Design the foot by which a gantry beam stands on a column. Each beam has two, so 240 are needed a year.

Datum: the centre of the column's bolt pattern.

- Column head: four M16 bolts from below, on 90 mm along the beam x 120 mm across.
- Beam: S235 box tube with a 6 mm floor. Its rear face is 90 mm behind the datum, its end 85 mm outboard.
- Inside the tube, a rib stands 64 to 70 mm inboard, and a bulkhead begins 70 mm outboard.
- Loads: 4 kN down, and 7 kN along the beam when the carriage hits its stop.
- Both feet must lie in one plane once they are on the beam. The grinder takes 0.5 mm off a face.

Bolts from below need threads, and the tube's 6 mm floor is too thin for M16. A pad of S235 gives the depth. It is laser-cut from 15 mm plate, welded under the beam, ground with its twin to 14.5 mm, and tapped. A raw tube can be bowed and twisted by more than the 0.5 mm that the grinder takes. So both pads are clamped in a flat jig while the tube is shimmed and welded to them, and the beam is straightened to 0.3 mm before it is ground. Pad and floor together hold 20.5 mm of thread.

The pad is 160 mm along the beam, so it reaches under the rib at one end and under the first 10 mm of the bulkhead at the other. Across, it is 180 mm: its rear edge is flush with the beam's rear web. The load therefore meets upright steel on three sides.

The bolts lie 35 and 30 mm from the edges. If they took the blow in shear, each would see 7,000 / 4 = 1.75 kN. The corners have an 8 mm radius.

CAD program (build123d, mm):

```python
"""Foot pad, drawn upside down: z = 0 is welded to the beam, and the top face lies on the column."""

from typing import NamedTuple
from build123d import *

UP = (0, 0, 1)
DOWN = (0, 0, -1)
BOTH = (-1, 1)
PITCH = {3: 0.5, 4: 0.7, 6: 1, 8: 1.25, 10: 1.5, 12: 1, 16: 2}  # M12 is a fine thread
CLEARANCE = {3: 3.4, 4: 4.5, 6: 6.6, 8: 9, 10: 11}
COUNTERBORE = {3: (6, 3), 6: (11, 7), 8: (15, 9), 10: (18, 11)}  # diameter, depth
SUNK_HEAD = {4: (9, 2.5), 8: (18, 5)}  # ISO 10642: diameter, key
LEAD_IN = 0.5
FOOT_L = 160
FOOT_W = 180
FOOT_T = 14.5
FOOT_SCREWS = (90, 120)


def facing(at, z, x=None):
    return Plane(at, x_dir=x, z_dir=z).location


def grid(dx, dy, z=0):
    return [(i * dx / 2, j * dy / 2, z) for i in BOTH for j in BOTH]


class Holes(NamedTuple):
    kind: str  # tapped, clear, counterbored, countersunk, reamed or drilled
    d: float  # the screw's, the pin's or the hole's
    way: tuple
    at: list  # their mouths
    depth: float
    blind: bool = False
    bore: tuple = None  # a counterbore other than the usual one

    @property
    def counterbore(self):
        return self.bore or COUNTERBORE[self.d]

    @property
    def core(self):
        return round(self.d - (PITCH[self.d] if self.kind == "tapped" else 0.2) + 0.01, 1)

    @property
    def mouths(self):
        return [facing(at, -Vector(self.way)) for at in self.at]


def drill(table):
    for h in table.values():
        with Locations(*h.mouths):
            if h.kind == "counterbored":
                CounterBoreHole(CLEARANCE[h.d] / 2, h.counterbore[0] / 2, h.counterbore[1], h.depth)
            elif h.kind == "countersunk":
                CounterSinkHole(CLEARANCE[h.d] / 2, SUNK_HEAD[h.d][0] / 2, h.depth, 90)
            elif h.kind == "reamed" and h.blind:
                CounterSinkHole(h.d / 2, h.d / 2 + LEAD_IN, h.depth, 90)
                Hole(h.core / 2, h.depth + 0.5)
            else:
                Hole((CLEARANCE[h.d] if h.kind == "clear" else h.d) / 2, h.depth)
            if h.kind == "tapped" and h.blind:
                Hole(h.core / 2, h.depth + 3 * PITCH[h.d])


FOOT_HOLES = {"column": Holes("tapped", 16, DOWN, grid(*FOOT_SCREWS, FOOT_T), FOOT_T)}


def rounded(corners, radius):
    with BuildSketch() as outline:
        Polygon(*corners, align=None)
        if radius:
            fillet(outline.vertices(), radius)
    return outline.sketch


def span(x0, x1, y0, y1, radius=0):
    return rounded([(x0, y0), (x1, y0), (x1, y1), (x0, y1)], radius)


def centred(length, width, radius=0):
    return span(-length / 2, length / 2, -width / 2, width / 2, radius)


def foot_outline():
    return centred(FOOT_L, FOOT_W, 8)


outline = foot_outline()
thickness = FOOT_T
holes = FOOT_HOLES
base = 0

with BuildPart() as piece:
    extrude(Plane.XY.offset(base) * outline, amount=thickness, dir=UP)
    drill(holes)

result = piece.part
```
